- This part joins a motor shaft to the friction disc of its holding brake. The disc must slide freely by 0.12 mm.
- Datum: a shaft shoulder 11.5 mm across; distances run rearward.
- Shaft: 9.98 mm, with a 3 × 3 × 6 key whose top is 6.2 mm from the axis, and a circlip groove starting at 6 mm.
- Disc, of phenolic lining: square hole 15.06 mm with R1 corners, from 0.5 mm ahead of the datum to 3.8 mm behind; its last 0.5 mm is a lead-in.
- It goes in last, from behind, over a 9 mm part on the shaft's end, into a disc already in place.
- Torque 2.2 N m, both ways. Dry, with some lining dust.
- 20,000 a year.

A square with a keyed bore is a constant section, which suits pressing and sintering: only the bore needs reaming and countersinking. Steel carries the key load of about 60 MPa at 2.2 N m.

- The square is 15 mm, leaving 0.06 mm of play so the disc floats. It costs about half a degree of backlash.
- The hub is 6 mm long, filling the space between shoulder and circlip. About 2.8 mm of full flank meets the disc. With pressure rising toward the corners, the peak is near 14 MPa on the lining.
- The keyway points into a corner of the square. That leaves 1.9 mm at its thinnest; pointed at a flat, it would leave 1.1 mm.
- The front end has 0.5 mm lead-ins outside, with a 0.15 mm land for the punch, and a countersunk bore. Both help it find disc and shaft blind.
- The 10 mm bore clears the 9 mm part by 0.5 mm a side.

The model, in CadQuery:

```python
"""Brake hub."""

import cadquery as cq

LEAD_IN = 0.5
HUB_BORE = 10
HUB_SQUARE = 15
HUB_CORNER = 1
HUB_L = 6
HUB_PLAY = 0.02
HUB_TURN = 45
PUNCH_LAND = 0.15
HUB_KEY_W = 3
HUB_KEY_ROOF = 6.4
HUB_SINK = 0.3


def inside_of(profile):
    """What the lathe takes from inside a profile."""
    points = [(0, profile[0][1]), *profile, (0, profile[-1][1])]
    return cq.Workplane("XZ").polyline(points).close().revolve(360, (0, 0), (0, 1))


def square_bar(side, z0, z1, taper=0):
    """The section of the brake hub, from z0 to z1."""
    section = cq.Sketch().rect(side, side).vertices().fillet(HUB_CORNER)
    return cq.Workplane("XY").workplane(offset=z0).placeSketch(section).extrude(z1 - z0, taper=taper)


def hub_bore():
    """The keyway points into a corner of the square."""
    keyway = (
        cq.Workplane("XY")
        .transformed(rotate=(0, 0, -HUB_TURN))
        .rect(HUB_KEY_W + HUB_PLAY, HUB_KEY_ROOF, centered=(True, False))
        .extrude(HUB_L)
    )
    return cq.Workplane("XY").circle(HUB_BORE / 2).extrude(HUB_L).union(keyway)


def hub_blank():
    """Origin in its back. The front goes in first, and has the lead-ins for the disc and the shaft."""
    return (
        square_bar(HUB_SQUARE, 0, HUB_L - LEAD_IN)
        .union(square_bar(HUB_SQUARE - 2 * PUNCH_LAND, HUB_L - LEAD_IN, HUB_L, taper=45))
        .cut(hub_bore())
    )


result = hub_blank().cut(
    inside_of([(HUB_BORE / 2 + HUB_SINK, HUB_L), (HUB_BORE / 2 - HUB_SINK, HUB_L - 2 * HUB_SINK)])
)
```
